We need 300 housings a year to close the back of a gear drive and carry its servo motor. Measure z rearward from the seam with the gear case, and x and y from the motor axis, y downward, in mm. A 24 x 7 bearing sits at x = 28 from z = 6, with a screw head behind it to 18. A 32 x 9 bearing sits at 59.5 from 6, its shaft ending at 17.8. Each carries 1 kN and floats 0.25. The motor has a 60 square flange, a 50 x 3 spigot and M5 screws on a 70 circle; its face stands at 33.9 on a 0.9 gasket; it centres itself on the input shaft. That shaft's 20 mm hub carries a 32 x 11 clamp collar from 18, tightened from below at x = 11.5 and kept free of grease. Dowels of 5 mm at (13, -25) and (-13, 25) stand 16 proud. The gear case has six M4 threads, at (41, ±25.5), (71.5, ±25.5) and (-21, ±13). A 46.4 mm wheel on the output shaft and a 24 mm slinger on the input shaft reach 1.5 past the seam.

The housing steps down from the motor to the output, so that metal stands only where something sits inside. A 60 mm square block, 33 mm high, carries the motor. A lobe of 15 mm radius leaves 3 mm round the small bearing, and a 45 mm boss leaves 6.5 mm round the large one. Around them lies a 9 mm plate.

It is milled from 7075-T6 billet. Bearing seats, hub bore and dowel holes are cut in one set-up, and the second is zeroed on the hub bore.

The motor's seat is 50.08 mm, which leaves room for the motor to settle before its screws are tightened. The hub runs through a 21 mm bore; this 0.5 mm gap holds the grease back from the collar's 36 mm room. A plugged M8 x 1 port lies in line with the clamp screw. Two M3 threads in the plate force the seam open for service.

The model, in FreeCAD:

```python
"""Rear housing. z = 0 is the seam, and y points down.

Names that end in _Y are stations from the front face of the gear case, which lies 50 ahead of the seam.
"""

import FreeCAD as App
import Part
from FreeCAD import Vector
from math import atan2, cos, degrees, radians, sin, sqrt, tan

MODULE_1 = 0.8
PINION_1 = 14
WHEEL_1 = 56
MODULE_2 = 1
PINION_2 = 18
WHEEL_2 = 45
MID_X = MODULE_1 * (PINION_1 + WHEEL_1) / 2
OUT_X = MID_X + MODULE_2 * (PINION_2 + WHEEL_2) / 2
SEAT_PLAY = 0.012  # outer rings slide into their H7 seats
END_PLAY = 0.25
LEAD, SMALL_LEAD, EDGE, SEAM_EDGE, HOLE_EDGE = 0.5, 0.3, 0.5, 0.2, 0.2  # chamfers
CLEAR = {2: 2.4, 2.5: 2.9, 3: 3.4, 4: 4.5, 5: 5.5}
B609 = (9, 24, 7, 13.8)
B6002 = (15, 32, 9, 20.4)
MID_SEAT_D = B609[1] + SEAT_PLAY
OUT_SEAT_D = B6002[1] + SEAT_PLAY
COLLAR = (16, 32, 11)
COLLAR_SCREW = (11.5, 3.5)
PORT_D = 8
PORT_PITCH = 1
DOWEL_D, DOWEL_L, DOWEL_SUNK = 5, 26, 10  # they guide the rear housing 3.5 before it meets the first bearing
DOWEL_SLIP_D = DOWEL_D + 0.02
SIDE, CORNER_R, NOSE_R, NOSE_SLOPE = 60, 5, 28, 30
SEAM_Y, ROOT_R = 50, 1.5
NOSE_X = OUT_X + (NOSE_R - SIDE / 2 * sin(radians(NOSE_SLOPE))) / cos(radians(NOSE_SLOPE))
BOLT_SQUARE = 70 / sqrt(2)
WHEEL_ROOM_R = 24
INPUT_ROOM_R = 15
CUSP_R = 3
MID_REAR_Y = 56
OUT_REAR_Y = 56
SMALL_SHOULDER_BORE, SHOULDER_BORE = 18, 27  # behind the small bearings and the output bearings
MID_LOBE_Y = 65
HEAD_ROOM_Y = 69.5
HEAD_ROOM_D = 13
EDGE_SCREW_X, EDGE_SCREW_OFF = (41, 71.5), 25.5
EDGE_SCREWS = [(x, side * EDGE_SCREW_OFF) for x in EDGE_SCREW_X for side in (-1, 1)]
SUNK_SCREWS = [(-21, -13), (-21, 13)]  # under the motor
DOWELS = [(13, -25), (-13, 25)]  # in the motor block
JACK_D, JACKS = 3, [(48.5, side * EDGE_SCREW_OFF) for side in (-1, 1)]  # M3 threads to force the housings apart
PORT_X = COLLAR_SCREW[0]
PORT_THREAD_L = 10.5
PORT_DEEP = 21
PLATE_T, BOSS_H, LOBE_H, BLOCK_H = 9, 22.5, 29, 33
BOSS_R, LOBE_R, BLEND_R, BOSS_EDGE = 22.5, 15, 3.5, 1
BOSS_ARC, LOBE_ARC, RUN_OUT = 143, 68, 1.5  # their chamfers run so far to each side, and end in cones that stand so far off the wall
RECESS_R, RECESS_FLOOR = 4, 4.5
SPIGOT_D, SPIGOT_H = 50, 3  # motor face of a 60 mm servo frame
MOTOR_SEAT_D = SPIGOT_D + 0.08  # D7: room for the motor to centre itself on the input shaft
POCKET_Y, HUB_BORE, COLLAR_ROOM_Y, COLLAR_ROOM_D = 52.5, 21, 67, 36  # the narrow gap round the hub keeps the grease off the collar
SUNK_SEAT, SUNK_D, MOTOR_M5_DEEP, REAR_DOWEL_HOLE = 24, 8, 18, DOWEL_L - DOWEL_SUNK + 1.5
BOSS_ROOM_Y = 68.5
COLLAR_Y = 68
CLAMP_SCREW_Y = COLLAR_Y + COLLAR[2] / 2

ORIGIN, Z_AXIS = Vector(0, 0, 0), Vector(0, 0, 1)


def polar(r, angle):
    return (r * cos(radians(angle)), r * sin(radians(angle)))


def four_times(point):
    x, y = point
    return [(x, y), (-y, x), (-x, -y), (y, -x)]


BOLTS = four_times((BOLT_SQUARE / 2, BOLT_SQUARE / 2))


def half_section(points):
    """The section of a round piece, from (radius, z) corners."""
    corners = [Vector(r, 0, z) for r, z in points]
    return Part.Face(Part.makePolygon(corners + corners[:1]))


def bore_tool(x, y, mouth, floor, d, lead=LEAD, point=180):
    """The room of a hole along z, with a lead-in at its mouth and the drill's point beyond its floor."""
    way, r = (1 if floor > mouth else -1), d / 2
    rim = [(r, mouth + way * lead)] if lead else []
    tip = floor + way * r * tan(radians(90 - point / 2))
    section = half_section([(0, mouth), (r + lead, mouth), *rim, (r, floor), (0, tip)])
    return section.revolve(ORIGIN, Z_AXIS, 360).translated(Vector(x, y, 0))


def port_room(z):
    """The room of a plugged port, from the underside inward."""
    place = App.Placement(Vector(PORT_X, SIDE / 2, z), App.Rotation(Vector(1, 0, 0), 90))
    tools = [bore_tool(0, 0, 0, PORT_THREAD_L, PORT_D, HOLE_EDGE), bore_tool(0, 0, 0, PORT_DEEP, PORT_D - PORT_PITCH, 0, 118)]
    return [tool.transformed(place.toMatrix()) for tool in tools]


def outline(arcs):
    """A closed wire of arcs (x, y, radius, start angle, end angle), with straight lines between arcs that do not meet."""
    curves = []
    for x, y, r, start, end in arcs:
        curves.append([Vector(x, y, 0) + Vector(*polar(r, a), 0) for a in (start, (start + end) / 2, end)])
    edges = []
    last = curves[-1][2]
    for points in curves:
        if last.distanceToPoint(points[0]) > 1e-6:
            edges.append(Part.LineSegment(last, points[0]).toShape())
        edges.append(Part.Arc(*points).toShape())
        last = points[2]
    return Part.Wire(edges)


def touching_arcs(circles):
    """Arcs of (x, y, radius) circles, each from its touch with the one before to its touch with the next.

    A negative radius marks a hollow arc, which runs clockwise.
    """
    arcs = []
    for before, (x, y, r), after in zip(circles, circles[1:], circles[2:]):
        start = degrees(atan2(before[1] - y, before[0] - x))
        sweep = (degrees(atan2(after[1] - y, after[0] - x)) - start) % 360
        if r < 0:
            sweep -= 360
        arcs.append((x, y, abs(r), start, start + sweep))
    return arcs


def row_of_circles(rounds, blend):
    """Rounds (x, radius) from left to right, with the circles that blend them on the side of +y."""
    circles = [(rounds[0][0], 0, rounds[0][1])]
    for (x1, r1), (x2, r2) in zip(rounds, rounds[1:]):
        a, b, d = r1 + blend, r2 + blend, x2 - x1
        x = (d**2 + a**2 - b**2) / (2 * d)
        circles += [(x1 + x, sqrt(a**2 - x**2), -blend), (x2, 0, r2)]
    return circles


def both_sides(circles):
    """Along the side of -y to the last circle, and back along the side of +y."""
    return [(x, -y, r) for x, y, r in circles] + circles[-2::-1]


def case_outline():
    """Square at the motor end; at the output end two flats run into an arc about the output axis."""
    c = SIDE / 2 - CORNER_R
    x = NOSE_X - CORNER_R * tan(radians((90 - NOSE_SLOPE) / 2))
    return outline([
        (OUT_X, 0, NOSE_R, -NOSE_SLOPE, NOSE_SLOPE),
        (x, c, CORNER_R, NOSE_SLOPE, 90),
        (-c, c, CORNER_R, 90, 180),
        (-c, -c, CORNER_R, 180, 270),
        (x, -c, CORNER_R, 270, 360 - NOSE_SLOPE),
    ])


def room_outline(rounds):
    """Round rooms (x, radius) about the shafts, run together."""
    circles = both_sides(row_of_circles(rounds, CUSP_R))
    return outline(touching_arcs(circles + circles[1:2]))


GEAR_ROOM = [(0, INPUT_ROOM_R), (MID_X, WHEEL_ROOM_R), (OUT_X, WHEEL_ROOM_R)]


def terrace_outline(rounds):
    """What stands above one step of the rear housing: the motor block, blended into these (x, radius) rounds."""
    half = SIDE / 2
    c = half - CORNER_R
    arcs = [(c, c, CORNER_R, 0, 90), (-c, c, CORNER_R, 90, 180), (-c, -c, CORNER_R, 180, 270), (c, -c, CORNER_R, 270, 360)]
    if rounds:
        x, r = rounds[0]
        y = sqrt((r + BLEND_R)**2 - (half + BLEND_R - x)**2)
        wall = [(half, y, 0), (half + BLEND_R, y, -BLEND_R)]
        arcs += touching_arcs(both_sides(wall + row_of_circles(rounds, BLEND_R)))
    return outline(arcs)


TERRACES = [(LOBE_H, []), (BOSS_H, [(MID_X, LOBE_R)]), (PLATE_T, [(MID_X, LOBE_R), (OUT_X, BOSS_R)])]
ROUND_EDGES = [(OUT_X, BOSS_R, BOSS_H, BOSS_ARC), (MID_X, LOBE_R, LOBE_H, LOBE_ARC)]


def terrace_room(floor, rounds):
    """The free room over one step of the rear housing, with a fillet at the foot of its wall."""
    terrace = Part.Face(terrace_outline(rounds)).extrude(Vector(0, 0, BLOCK_H)).translated(Vector(0, 0, floor))
    room = Part.makeBox(4 * SIDE, 2 * SIDE, BLOCK_H, Vector(-2 * SIDE, -SIDE, floor)).cut(terrace)
    foot = [e for e in room.Edges
            if e.BoundBox.ZMax < floor + 1e-3
            and abs(e.CenterOfMass.x) < 2 * SIDE - 1 and abs(e.CenterOfMass.y) < SIDE - 1]
    room = room.makeFillet(ROOT_R, foot)
    return room.common(Part.makeBox(4 * SIDE, 4 * SIDE, 4 * SIDE, Vector(SIDE / 2 - CORNER_R + 0.2, -2 * SIDE, -SIDE)))


def round_edge_room(x, r, top, arc):
    """The chamfer of the boss or the lobe, which runs out at both ends."""
    off = RUN_OUT
    section = half_section([(r - BOSS_EDGE, top), (r + off, top), (r + off, top - BOSS_EDGE - off)])
    room = section.rotated(ORIGIN, Z_AXIS, -arc).revolve(ORIGIN, Z_AXIS, 2 * arc)
    size = BOSS_EDGE + off - 0.02
    for a in (-arc, arc):
        room = room.fuse(Part.makeCone(0, size, size, Vector(*polar(r + off, a), top - size)))
    return room.translated(Vector(x, 0, 0))


def recess_room(x, y):
    """Seat of an edge screw: the inner two open to the side, the outer two to the corner."""
    reach = 24
    side = 1 if y > 0 else -1
    z = RECESS_FLOOR
    start = Vector(x - RECESS_R, y, z)
    if x > OUT_X:
        dx, dy = polar(RECESS_R, 225)
        middle, end = Vector(x + dx, y + side * dy, z), Vector(x, y - side * RECESS_R, z)
        far = x - RECESS_R + reach
        corners = [end, Vector(far, y - side * RECESS_R, z)]
    else:
        middle, end = Vector(x, y - side * RECESS_R, z), Vector(x + RECESS_R, y, z)
        far = x + RECESS_R
        corners = [end]
    corners += [Vector(far, y + side * reach, z), Vector(x - RECESS_R, y + side * reach, z), start]
    wire = Part.Wire([Part.Arc(start, middle, end).toShape()] + Part.makePolygon(corners).Edges)
    return Part.Face(wire).extrude(Vector(0, 0, PLATE_T))


housing = Part.Face(case_outline()).extrude(Vector(0, 0, BLOCK_H))
housing = housing.makeChamfer(SEAM_EDGE, [e for e in housing.Edges if e.BoundBox.ZMax < 1e-3])
# Steps down from the motor block to the lobe, the boss and the plate
for floor, rounds in TERRACES:
    housing = housing.cut(terrace_room(floor, rounds)).removeSplitter()
for edge in ROUND_EDGES:
    housing = housing.cut(round_edge_room(*edge))
housing = housing.cut([recess_room(*at) for at in EDGE_SCREWS]).removeSplitter()
rim = case_outline().translated(Vector(0, 0, PLATE_T))
rim_edges = []
for e in housing.Edges:
    middle = e.valueAt((e.FirstParameter + e.LastParameter) / 2)
    if middle.x > EDGE_SCREW_X[0] and rim.distToShape(Part.Vertex(middle))[0] < 1e-3:
        rim_edges.append(e)
housing = housing.makeChamfer(EDGE, rim_edges)
# Rooms and seats
pocket = POCKET_Y - SEAM_Y
housing = housing.cut(Part.Face(room_outline(GEAR_ROOM)).extrude(Vector(0, 0, pocket)))
housing = housing.cut([bore_tool(0, 0, pocket, BLOCK_H, HUB_BORE),
                       bore_tool(MID_X, 0, pocket, MID_REAR_Y + B609[2] + END_PLAY - SEAM_Y, MID_SEAT_D),
                       bore_tool(OUT_X, 0, pocket, OUT_REAR_Y + B6002[2] + END_PLAY - SEAM_Y, OUT_SEAT_D)])
housing = housing.cut([bore_tool(0, 0, BLOCK_H, COLLAR_ROOM_Y - SEAM_Y, COLLAR_ROOM_D, 0),
                       bore_tool(MID_X, 0, pocket, MID_LOBE_Y - SEAM_Y, SMALL_SHOULDER_BORE, 0),
                       bore_tool(OUT_X, 0, pocket, BOSS_ROOM_Y - SEAM_Y, SHOULDER_BORE, 0)])
# The seam line of the motor seat falls into a screw hole, so that its lead-in stays whole
motor_seat = bore_tool(0, 0, BLOCK_H, BLOCK_H - SPIGOT_H, MOTOR_SEAT_D, SMALL_LEAD)
motor_seat.rotate(ORIGIN, Z_AXIS, degrees(atan2(SUNK_SCREWS[1][1], SUNK_SCREWS[1][0])))
housing = housing.cut([motor_seat,
                       bore_tool(MID_X, 0, pocket, HEAD_ROOM_Y - SEAM_Y, HEAD_ROOM_D, 0)])
# Screw holes and dowel holes
housing = housing.cut([bore_tool(*at, 0, PLATE_T, CLEAR[4], HOLE_EDGE) for at in EDGE_SCREWS])
housing = housing.cut([bore_tool(*at, 0, BLOCK_H, CLEAR[4], HOLE_EDGE) for at in SUNK_SCREWS])
housing = housing.cut([bore_tool(*at, BLOCK_H, SUNK_SEAT, SUNK_D, 0) for at in SUNK_SCREWS])
housing = housing.cut([bore_tool(*at, BLOCK_H, BLOCK_H - MOTOR_M5_DEEP, 5, HOLE_EDGE) for at in BOLTS])
housing = housing.cut([bore_tool(*at, 0, REAR_DOWEL_HOLE, DOWEL_SLIP_D, SMALL_LEAD) for at in DOWELS])
housing = housing.cut([bore_tool(*at, 0, PLATE_T, JACK_D, HOLE_EDGE) for at in JACKS])
housing = housing.cut(port_room(CLAMP_SCREW_Y - SEAM_Y))

result = housing.removeSplitter()
Part.show(result)
```
